We need the back and ends of the box that holds the sprayer's 60 V switchgear, 200 a year. A top and floor are added later and will follow your depth.

Datum: centre of the open front, x along, y up. A 272 × 132 mm cover closes the front. The edge of a belt guard lies 156 mm behind it, level with the box's floor.

On the back, M5 screws from inside, no access behind:
- contactor, 78 mm tall: x 96, y ±39
- fuse block, 35 mm: x -38, y ±39
- converter, 32 mm: x -94, y ±39
- cable bundle through a grommet for a 56 mm hole: x 18, y -26

The isolator goes through the end at negative x, centred 45 mm behind the front. Its body is 50 mm across, with M5 screws 36 mm above and below. No heavy cable may hang on the cover. It stands in rain and spray.

Back and ends are one strip of 2 mm DC01, laser-cut and bent twice to a U. That leaves no seam at the upright corners, and top and floor simply drop in for welding.

I make it 146 mm deep. The contactor then has 66 mm in front of it for its stiff cables. At the other end the isolator's body reaches 70 mm back from the front while the converter's top lies 112 mm back, so 42 mm stay free between them. The belt guard's edge is still 10 mm behind the box.

Nobody can hold a nut behind the back, so all M5 points are 6.4 mm holes for pressed-in nuts. The isolator's opening is 51 mm and leaves 7 mm of sheet to the holes above and below it. With the isolator in the end wall, its heavy leads stay put when the cover comes off.

The part in build123d (millimetres):

```python
"""Power box."""

from build123d import *

GROMMET_HOLE = 56
BOX_X = 488
BOX_L = 272
BOX_H = 132
BOX_D = 146
BOX_T = 2
BOX_GROMMET_X, BOX_GROMMET_Y = 470, -26
CONTACTOR_AT = (96, 0)
FUSE_AT = (-38, 0)
CONVERTER_AT = (-94, 0)
ISOLATOR_Z = -45
UNIT_FEET = [(0, -39), (0, 39)]  # every unit on the back has two feet


def both_sides(half):
    """A symmetric outline from its +x half."""
    return half + [(-c[0], *c[1:]) for c in reversed(half) if c[0]]


def point(p):
    """A bare number is a height on the z axis."""
    return Vector(p) if isinstance(p, (tuple, Vector)) else Vector(0, 0, p)


def rod(d, a, b, mode=Mode.ADD):
    """A cylinder from point a to point b."""
    a, b = point(a), point(b)
    add(Solid.make_cylinder(d / 2, (b - a).length, Plane(a, z_dir=b - a)), mode=mode)


def bore(d, a, b):
    rod(d, a, b, Mode.SUBTRACT)


def bent(plane, corners, t, r):
    """The section of a sheet t thick whose middle runs through corners in plane, with inside radius r."""
    with BuildSketch() as section:
        with BuildLine():
            FilletPolyline(*corners, radius=r + t / 2)
        trace(line_width=t)
    return plane * section.sketch.clean()


CLINCH_HOLE = {4: 5.4, 5: 6.4, 6: 8.7}
BOX_SECTION = (Plane.XZ, both_sides([((BOX_L - BOX_T) / 2, 0), ((BOX_L - BOX_T) / 2, BOX_T / 2 - BOX_D)]), BOX_T, 2)


def box_back(screws, standoffs, grommet):
    t = BOX_T
    with BuildPart() as part:
        extrude(bent(*BOX_SECTION), BOX_H / 2, both=True)
        for d, places in ((CLINCH_HOLE[5], screws), (4.2, standoffs), (GROMMET_HOLE, [(grommet, BOX_GROMMET_Y)])):
            for place in places:
                bore(d, (*place, -BOX_D), (*place, t - BOX_D))
    return part.part


def around(at, places):
    return [(at[0] + x, at[1] + y) for x, y in places]


ISOLATOR_SEAT, ISOLATOR_FEET = Plane((-BOX_L / 2, 0, ISOLATOR_Z), x_dir=(0, 1, 0), z_dir=(-1, 0, 0)), [(-36, 0), (36, 0)]

with BuildPart() as part:
    add(box_back([p for at in (CONTACTOR_AT, FUSE_AT, CONVERTER_AT) for p in around(at, UNIT_FEET)], [], BOX_X - BOX_GROMMET_X))
    with BuildSketch(ISOLATOR_SEAT):
        Circle(25.5)
        with Locations(*ISOLATOR_FEET):
            Circle(CLINCH_HOLE[5] / 2)
    extrude(amount=-BOX_T, mode=Mode.SUBTRACT)

result = part.part
```
